- Job: the visible front half of a floor robot's top. It also holds down the rear bar of the two keys.
- Datum: the machine's centre, on the flat roof under the panel. Distances are forward unless stated.
- Lidar turret: centre 16 mm forward, radius 37.5 mm.
- Rear panel: its straight edge lies 15.8 mm forward, its top 2.7 mm above the roof.
- Bumper: its rim has an inner radius of 146 mm and moves 4 mm rearward in a bump.
- Keys: one group, 43 x 21 mm with round ends, centre 102 mm forward, tops 2.7 mm up. They tilt about 2 degrees. Their rear bar, 44 x 3.4 mm, lies 81 mm forward, its top level with the roof.
- Roof: six wells, 4.8 mm deep and 5.6 mm wide at the bottom, each with a 2.6 mm through hole. They lie at 124, 80 and 36 mm forward and 45, 105 and 68 mm to either side. The roof is also sunk round the turret, to a radius of 48.5 mm, and under the keys and their bar, from 78.5 to 114.5 mm forward and 24.5 mm to either side.
- Indoor use, wiped and handled daily. No fixing may show.
- 300,000 a year.

This is a surface that people look at and wipe, so it is polycarbonate, moulded in a polished cavity. The gate is on the outer edge, out of the flat face.

The plate is 2.7 mm thick, flush with the rear panel and the keys, and lies on the roof, which takes a pressing hand. Round the turret it overhangs the roof's recess by 10.3 mm, and at the keys by less, since their bar bears it. A thumb's 50 N on the edge at the turret, carried by a strip 10 mm wide, bends it to 42 MPa; polycarbonate yields at about 60 MPa. Its radius is 141 mm. That leaves a 5 mm groove to the bumper's rim, and still 1 mm when the bumper is pushed in. The outer edge is rounded by 1 mm.

The cut-out round the turret has a radius of 38.2 mm, for 0.7 mm of gap. The key opening is 0.3 mm larger all round, and the seam to the rear panel is 0.4 mm.

Six bosses, 5 mm across, reach down to the bottoms of the wells and take 2.2 mm thread-forming screws from below. Their 1.9 mm pilot holes stop 1.6 mm under the visible face.

The part in OpenSCAD (millimetres):

```openscad
// Front panel. Here z = 0 is the floor, 77.3 mm below the top of the roof, and forward is -y.

$fn = 96;
eps = 0.01;

SIDES = [1, -1];  // left, right

function both(points) = [for (p = points, side = SIDES) [side * p[0], p[1]]];

FINE = 0.6;
PILOT = 1.9;
BOSS = 5.0;
TOP_Z = 80;
ROOF_TOP = 77.3;
PANEL_R = 141;
FRONT_PANEL_SCREWS = both([[45, -124], [105, -80], [68, -36]]);
PANEL_SEAT_Z = 72.5;
BUTTON_Y = -102;
BUTTON_SIZE = [43, 21];
LIDAR_Y = -16;
TURRET_R = 36;

RIM_INSET = 0.1;
RIM_FILLET = 1;

module slot(size) {
    hull()
        for (side = SIDES)
            translate([side * (size[0] - size[1]) / 2, 0])
                circle(d = size[1]);
}

// The full disc, with a leaning rim and a rounded top edge.
module disc() {
    lean = atan(RIM_INSET / (TOP_Z - ROOF_TOP));
    arc_x = PANEL_R - RIM_INSET - RIM_FILLET * tan(45 - lean / 2);
    arc_z = TOP_Z - RIM_FILLET;
    steps = 24;

    rotate_extrude($fn = 360)
        polygon(concat(
            [[0, ROOF_TOP], [PANEL_R, ROOF_TOP]],
            [for (i = [0:steps])
                let (a = lean + (90 - lean) * i / steps)
                [arc_x + RIM_FILLET * cos(a), arc_z + RIM_FILLET * sin(a)]],
            [[0, TOP_Z]]
        ));
}

// The area in front of the split line, clear of the turret.
module outline() {
    difference() {
        translate([-150, -170])
            square([300, 170 + LIDAR_Y - 0.2]);
        translate([0, LIDAR_Y])
            circle(d = 2 * TURRET_R + 4.4, $fn = 360);
    }
}

module bosses(centres) {
    h = ROOF_TOP - PANEL_SEAT_Z + eps;
    for (c = centres)
        translate([c[0], c[1], PANEL_SEAT_Z])
            cylinder(h = h, r1 = BOSS / 2, r2 = BOSS / 2 + h * tan(FINE));
}

module pilots(centres) {
    depth = TOP_Z - 1.6 - PANEL_SEAT_Z;
    for (c = centres)
        translate([c[0], c[1], PANEL_SEAT_Z - eps])
            cylinder(h = depth + eps,
                     r1 = PILOT / 2 + eps * tan(FINE),
                     r2 = PILOT / 2 - depth * tan(FINE));
}

difference() {
    union() {
        intersection() {
            disc();
            translate([0, 0, ROOF_TOP - 1])
                linear_extrude(height = TOP_Z - ROOF_TOP + 2)
                    outline();
        }
        bosses(FRONT_PANEL_SCREWS);
    }
    pilots(FRONT_PANEL_SCREWS);
    translate([0, BUTTON_Y, ROOF_TOP - eps])
        linear_extrude(height = TOP_Z - ROOF_TOP + 2 * eps)
            slot([BUTTON_SIZE[0] + 0.6, BUTTON_SIZE[1] + 0.6]);
}
```
